This shaft carries the rotor of a 100 W servo motor and drives the customer's pulley or coupling. Positions are from the mounting face, rearward positive.
- Output end: 8 h6, from −25 to 0, plain.
- Front bearing: bore 8, from 1 to 7; its inner ring is 11.5 mm across.
- Rotor core: steel tube, bore 10.00, outside 15.9, from 12 to 49, pushed on from the rear.
- Rear bearing: bore 6, from 60.5 to 66.5; inner ring 10.2 mm across.
- A wall with a 6 mm hole follows at 67.2 to 70.2.
- Encoder hub: bore 5.02, from 70.7 to 74, held by an axial M2 screw.
- Loads: 68 N radial at −12.5, 58 N axial either way, 0.95 N m peak, up to 6000 rpm.
- Low piece cost matters at 100,000 a year.

Everything but the front bearing comes on from the rear, so the diameters step down that way from one collar. The collar is 11.4 mm across and fills the space from 7 to 12 mm, where it stops both the bearing and the core.

Turned from 12 mm bar, the shaft would use 88 g of steel for a 47 g part. It is therefore cold-headed from C45 wire; its ends and shoulders are turned and its seats ground. Undercuts 1 mm wide and 0.2 mm deep let the wheel run out.

The core's seat is 10.02 mm over 12 mm of length. The fit presses with about 124 MPa, which holds 28 N m at a friction of 0.12. Behind the seat the shaft drops to 9.98 mm, so the core is guided without a long press stroke.

The weakest loaded section is the 7.6 mm undercut at the front bearing: 25 MPa in bending and 11 MPa in torsion.

CAD program (CadQuery, mm):

```python
"""Shaft."""

import cadquery as cq

SHAFT_D, SHAFT_OUT = 8, 25
LEAD_IN = 0.3
FRAME_L = 65.5
FRONT_BEARING, REAR_BEARING = (8, 19, 6, 11.5), (6, 19, 6, 10.2)
JOURNAL_FIT = 0.005
WAVE_H = 1
SEAT_FLOOR = 1  # how far the rear bearing's end lies behind the frame's, which is at FRAME_L
FRONT_BEARING_X, REAR_BEARING_X = WAVE_H, FRAME_L + SEAT_FLOOR - REAR_BEARING[2]
STACK_X = 13
MAGNET_L = 18
CORE_BORE = 10
CORE_LIP = 1
CORE_FIT, CORE_GRIP, GUIDE_PLAY = 0.02, 13, 0.02  # goes on with 6 kN and holds 28 N m
CORE_X, CORE_L = STACK_X - CORE_LIP, 2 * MAGNET_L + CORE_LIP
COLLAR_D, NECK_D, STUB_D, STUB_X, SHAFT_END_X = 11.4, 8.5, 5, 67, 74
UNDERCUT_W, UNDERCUT, TIP_CHAMFER = 1, 0.2, 0.5
HUB_SCREW = 2
HUB_SCREW_DEEP = 5.5


def half_section(points):
    """The section of a round shape, from (diameter, z) corners."""
    return cq.Workplane("XZ").polyline([(d / 2, z) for d, z in points]).close()


def shaft_outline():
    """(diameter, z) from the tip to the encoder end; each ground seat ends in an undercut."""
    collar_x, seat = FRONT_BEARING_X + FRONT_BEARING[2], CORE_BORE + CORE_FIT
    core_end, guide = CORE_X + CORE_L, CORE_BORE - GUIDE_PLAY
    front, journal = FRONT_BEARING[0] + JOURNAL_FIT, REAR_BEARING[0] + JOURNAL_FIT
    return [
        (SHAFT_D - 2 * TIP_CHAMFER, -SHAFT_OUT), (SHAFT_D, TIP_CHAMFER - SHAFT_OUT), (SHAFT_D, -1), (front, 0), (front, collar_x - UNDERCUT_W),
        (SHAFT_D - 2 * UNDERCUT, collar_x - UNDERCUT_W), (SHAFT_D - 2 * UNDERCUT, collar_x), (COLLAR_D, collar_x), (COLLAR_D, CORE_X),
        (seat - 2 * UNDERCUT, CORE_X), (seat - 2 * UNDERCUT, CORE_X + UNDERCUT_W), (seat, CORE_X + UNDERCUT_W), (seat, CORE_X + CORE_GRIP),
        (guide, CORE_X + CORE_GRIP + 1), (guide, core_end - 1), (seat - 2 * LEAD_IN, core_end), (NECK_D, core_end), (NECK_D, REAR_BEARING_X), (journal - 2 * UNDERCUT, REAR_BEARING_X),
        (journal - 2 * UNDERCUT, REAR_BEARING_X + UNDERCUT_W), (journal, REAR_BEARING_X + UNDERCUT_W), (journal, STUB_X - 0.5),
        (STUB_D, STUB_X), (STUB_D, SHAFT_END_X - LEAD_IN), (STUB_D - 2 * LEAD_IN, SHAFT_END_X),
    ]


result = (
    half_section([(0, -SHAFT_OUT), *shaft_outline(), (0, SHAFT_END_X)])
    .revolve(360, (0, 0), (0, 1))
    .faces(">Z")
    .workplane()
    .hole(HUB_SCREW, HUB_SCREW_DEEP)
)
```
